Four of these hold a palletizing machine to the floor, two at each end of its base, and level it there.

Datum: the base's vertical end plate is x = 0, the floor z = 0, the middle of the tab y = 0.
- The end plate has two M10 threads at y = ±22, z = 62.
- An M12 levelling screw must press on the floor at x = 54, y = -20, adjustable from above and lockable with a nut 18 across flats.
- A 12 mm floor anchor goes in at x = 54, y = 18.
- The arm's drive can throw 2200 N m on the base. Between tab rows 670 apart and shared by two tabs, that is 1.6 kN up or down on each. The machine stands on the four levelling screws and weighs 570 kg with its carton, 1.4 kN on each, so a tab bears up to 3.04 kN from below.
- The part may reach 100 out from the plate.
- It is needed 600 times a year, and must come off when the machine moves.

One angle does both jobs: an upright leg on the end plate and a foot on the floor. It is laser-cut from 10 mm S235 and bent once, with an inside radius of 12, so there is no weld in the load path.

Both legs are 80 long and the tab is 80 wide. The load acts 49 mm from the middle of the upright leg: 3040 N x 49 mm = 149 N m. Through the two bolt holes a section of 56 x 10 is left, which sees 160 N/mm², about two thirds of the yield of 235.

The foot is tapped M12 through its full 10 mm for the levelling screw, which saves a welded nut. The anchor has a 14 mm hole beside it. The bend ends 22 mm from the plate, so the lock nut at 54 sits on flat metal.

The bolt holes are 12 mm for M10, which lets the tab settle on the floor before it is tightened.

CAD program (build123d, mm):

```python
"""Anchor tab."""

import math
from collections import defaultdict
from typing import NamedTuple
from build123d import *

EDGE_BREAK = 0.3  # on the cut edges of plates and panels that a hand meets: their blanks are brushed before folding and welding
PLATE = 10
TAB = 80
TAB_R = 12
TAB_BOLTS = (-22, 22)
TAB_BOLT_Z = 62
TAB_JACK, TAB_ANCHOR = (54, -20), (54, 18)
KEY_HOLE = 25
BEND_R = 2
G18, G18_PITCH = 9.73, 0.907  # G1/8 port
PITCH = {2.5: 0.45, 3: 0.5, 4: 0.7, 5: 0.8, 6: 1, 8: 1.25, 10: 1.5, 12: 1.75, 16: 2, G18: G18_PITCH}
Z = Vector(0, 0, 1)


def on(face, points):
    return [face * Pos(x, y) for x, y in points]


def chamfered(points):
    """An outline whose corners (r, z, c) are chamfered by c."""
    out = []
    for k, (r, z, *c) in enumerate(points):
        for other in (points[k - 1], points[(k + 1) % len(points)]) if c else ():
            way = Vector(other[0] - r, other[1] - z).normalized()
            out.append((r + way.X * c[0], z + way.Y * c[0]))
        out += [] if c else [(r, z)]
    return out


def turned(outline, at=Location(), mode=Mode.ADD):
    with BuildSketch(Plane.XZ) as half:
        Polygon(*chamfered(outline), align=None)
    revolve(half.sketch.moved(at), Axis(at.position, Plane(at).z_dir), mode=mode)


def rounded_outline(points, plane=Plane.XY):
    """A sketch through points; a corner (x, y, r) is rounded."""
    with BuildSketch(plane) as outline:
        Polygon(*[p[:2] for p in points], align=None)
        for x, y, r in (p for p in points if len(p) > 2):
            fillet(outline.vertices().sort_by_distance((x, y, 0))[0], r)
    return outline.sketch


def bent(points, t, plane, r=BEND_R):
    """The section of a sheet whose one face follows points, with the metal to the left of them; a point's third value is its own inside radius."""
    path = [Vector(p[0], p[1]) for p in points]
    ways = [(b - a).normalized() for a, b in zip(path, path[1:])]
    near, far = [], []
    for k, p in enumerate(path):
        a, b = ways[max(k - 1, 0)], ways[min(k, len(ways) - 1)]
        q = p + Z.cross(a + b) * (t / (1 + a.dot(b)))
        inside, left = points[k][2] if len(points[k]) > 2 else r, a.cross(b).Z > 0
        radii = [(inside + t * left,), (inside + t * (not left),)] if 0 < k < len(ways) else [(), ()]
        near.append((p.X, p.Y, *radii[0]))
        far.append((q.X, q.Y, *radii[1]))
    return rounded_outline(near + far[::-1], plane)


def break_edges(t, size):
    """Chamfers the edges where the two sides of a sheet meet its outline and its windows."""
    normals = defaultdict(list)
    for face in faces() if size else ():
        for edge in face.edges():
            normals[edge].append(face.normal_at(edge @ 0.5))
    if cut := [e for e, n in normals.items() if abs(n[0].dot(n[-1])) < 0.1 and abs(e.length - t) > 0.01 and not (e.is_closed and e.radius <= KEY_HOLE)]:
        chamfer(cut, size)


class Holes(NamedTuple):
    """Like holes, with z out of the metal at each mouth. kind: plain, tapped (blind), threaded (through), reamed (blind) or fitted (reamed through)."""
    places: list
    d: float
    depth: float
    kind: str = "plain"
    sink: tuple = ()  # counterbore: diameter, depth
    cone: float = 0  # countersink: diameter
    fine: float = 0  # pitch, if not coarse

    pitch = property(lambda s: s.fine or PITCH[s.d])
    core = property(lambda s: round((s.d - (s.pitch if s.kind in ("tapped", "threaded") else 0.2 * (s.kind in ("reamed", "fitted")))) * 20 + 0.01) / 20)
    drilled = property(lambda s: s.depth + (round(2.5 * s.pitch, 1) if s.kind == "tapped" else 0.6 if s.kind == "reamed" else 0))

    def seats(self):
        """Where the screws' heads bear."""
        return [p * Pos(0, 0, -self.sink[1] if self.sink else 0) for p in self.places]

    def threads(self):
        return [{"male": False, "d": self.d, "pitch": self.pitch, "from": list(p.position), "to": list((p * Pos(0, 0, -self.depth)).position)} for p in self.places]


def drill(*patterns, points=True):
    """Cuts the holes; blind ones go on at the drill's size and end in its point of 140 degrees."""
    for h in patterns:
        mouth = [(h.sink[0] / 2, 0), (h.sink[0] / 2, -h.sink[1]), (h.d / 2, -h.sink[1])] if h.sink else [(h.cone / 2, 0), (h.d / 2, (h.d - h.cone) / 2)] if h.cone else [(h.d / 2, 0)]
        blind = points and h.kind in ("tapped", "reamed")
        foot = [(h.core / 2, -h.depth), (h.core / 2, -h.drilled), (0, -h.drilled - h.core / 2 * math.tan(math.radians(20)))] if blind else [(0, -h.depth)]
        with BuildPart(mode=Mode.PRIVATE) as tool:
            turned([(0, 0), *mouth, (h.d / 2, -h.depth), *foot])
        with Locations(*h.places):
            add(tool.part, mode=Mode.SUBTRACT)


def pierce(plane, t, holes=(), windows=()):
    """Holes and windows through a sheet that lies from the plane to t above it."""
    if holes or windows:
        with BuildSketch(plane) as cuts:
            for x, y, d in holes:
                with Locations((x, y)):
                    Circle(d / 2)
            for x, y, w, h, r in windows:
                with Locations((x, y)):
                    RectangleRounded(w, h, r)
        extrude(cuts.sketch, t, dir=plane.z_dir, mode=Mode.SUBTRACT)


TAB_HOLES = Holes(on(Pos(0, 0, PLATE), [TAB_JACK]), 12, PLATE, "threaded")
edge = EDGE_BREAK

with BuildPart() as tab:
    extrude(bent([(0, TAB), (0, 0), (TAB, 0)], PLATE, Plane.XZ, TAB_R), TAB / 2, both=True)
    break_edges(PLATE, edge)
    pierce(Plane.YZ, PLATE, [(y, TAB_BOLT_Z, 12) for y in TAB_BOLTS])
    pierce(Plane.XY, PLATE, [(*TAB_ANCHOR, 14)])
    drill(TAB_HOLES)

result = tab.part
```
